Design the driven gear that turns the tube shaft of a robot's tilt joint. It sits in the elbow's grease-filled gearbox.

Positions count along the shaft from a circlip, which holds the gear's outer face at 0. At 24 the inner ring of a ball bearing begins; its shoulder is 41 across, and its outer ring, 51 inside, must not be touched. The gear has to fill the space between circlip and ring. Another gear, 117 across, also starts at 24.

The shaft is 30 across, with a key 8 wide and 14 long with round ends, centred at 12, which stands 1.9 proud.

The pinion has 34 teeth of module 1.5 and lies 78 from the shaft's axis. Its teeth run from −1 to 15. The shaft turns at up to 2,250 rpm and carries 15 N m at peak, in both directions. 1,000 a year.

Pinion and centre distance fix the teeth: 2·78/1.5 − 34 = 70, so the gear is 108 over its tips. A face 14 wide, from 0 to 14, lies 1 inside the pinion's teeth at either end, so a small axial error costs no contact.

The tooth force is only 15/0.0525 = 286 N. Wear against the pinion matters more, so the gear is 16MnCr5, turned, hobbed and case-hardened, with the bore ground afterwards.

A hub 40 across continues to 24. It bears on the inner ring's shoulder alone and clears the outer ring. It also keeps the teeth 10 away from the next gear.

The keyway runs right through, so it can be broached. The key's straight 6 mm press on the hub with 1,000/(6·1.9) = 88 N/mm², which the steel bears easily. Above the keyway the hub has 2.8 of wall in the middle, and at the keyway's corners it keeps 20 − √(17.2² + 4²) = 2.3.

The part in CadQuery (millimetres):

```python
"""J5 gear."""

import math
import cadquery as cq

KEYS = {30: (8, 5, 3.1)}  # DIN 6885-1: width, height, seat depth; the tube of 30 takes the low form, DIN 6885-3


def polar(radius, angle):
    return radius * math.cos(math.radians(angle)), radius * math.sin(math.radians(angle))


def keyway_top(d):
    return d / 2 + KEYS[d][1] - KEYS[d][2] + 0.3


def keyway(d, z0, z1):
    return cq.Workplane("XY", origin=(0, 0, z0)).box(keyway_top(d), KEYS[d][0], z1 - z0, centered=(False, True, False))


PRESSURE_ANGLE = math.radians(20)
BACKLASH = 0.06  # of the module


def flank(module, teeth):
    """(radius, half the tooth's angle) at the root, and at the foot, middle and tip of the involute."""
    pitch = module * teeth / 2
    base, root, tip = pitch * math.cos(PRESSURE_ANGLE), pitch - 1.25 * module, pitch + module
    involute = lambda angle: math.tan(angle) - angle
    half = lambda r: math.degrees((math.pi / 2 - BACKLASH) / teeth + involute(PRESSURE_ANGLE) - involute(math.acos(min(base / r, 1))))
    foot = max(base, root + 0.3 * module)
    return [(root, half(foot) + math.degrees(0.1 * module / root)), *[(r, half(r)) for r in (foot, pitch, tip)]]


def gear_outline(module, teeth):
    root, foot, middle, tip = flank(module, teeth)
    step = 360 / teeth
    outline = cq.Workplane("XY").moveTo(*polar(root[0], root[1] - step))
    for k in range(teeth):
        spot = lambda point, side: polar(point[0], k * step + side * point[1])
        outline = (
            outline.lineTo(*spot(root, -1))
            .lineTo(*spot(foot, -1))
            .threePointArc(spot(middle, -1), spot(tip, -1))
            .lineTo(*spot(tip, 1))
            .threePointArc(spot(middle, 1), spot(foot, 1))
            .lineTo(*spot(root, 1))
        )
    return outline.close()


def wheel(teeth, bore, nose, length):
    """A keyed wheel of the wrist drive, whose nose bears on a bearing's inner ring or a collar."""
    inner, outer = cq.selectors.RadiusNthSelector(0), cq.selectors.RadiusNthSelector(-1)
    hub = (
        cq.Workplane("XY")
        .circle(nose / 2)
        .circle(bore / 2)
        .extrude(length)
        .faces("<Z").edges(inner).chamfer(0.3)
        .faces(">Z").edges(inner).chamfer(0.5)
        .faces(">Z").edges(outer).chamfer(0.3)
    )
    # the toothed ring reaches halfway into the hub's wall
    ring = gear_outline(WRIST_MODULE, teeth).moveTo(0, 0).circle((bore + nose) / 4).extrude(WHEEL_FACE)
    return hub.union(ring).cut(keyway(bore, 0, length))


WRIST_MODULE = 1.5
WHEEL_FACE = 14
J5_TEETH = 70

result = wheel(J5_TEETH, 30, 40, 24)
```
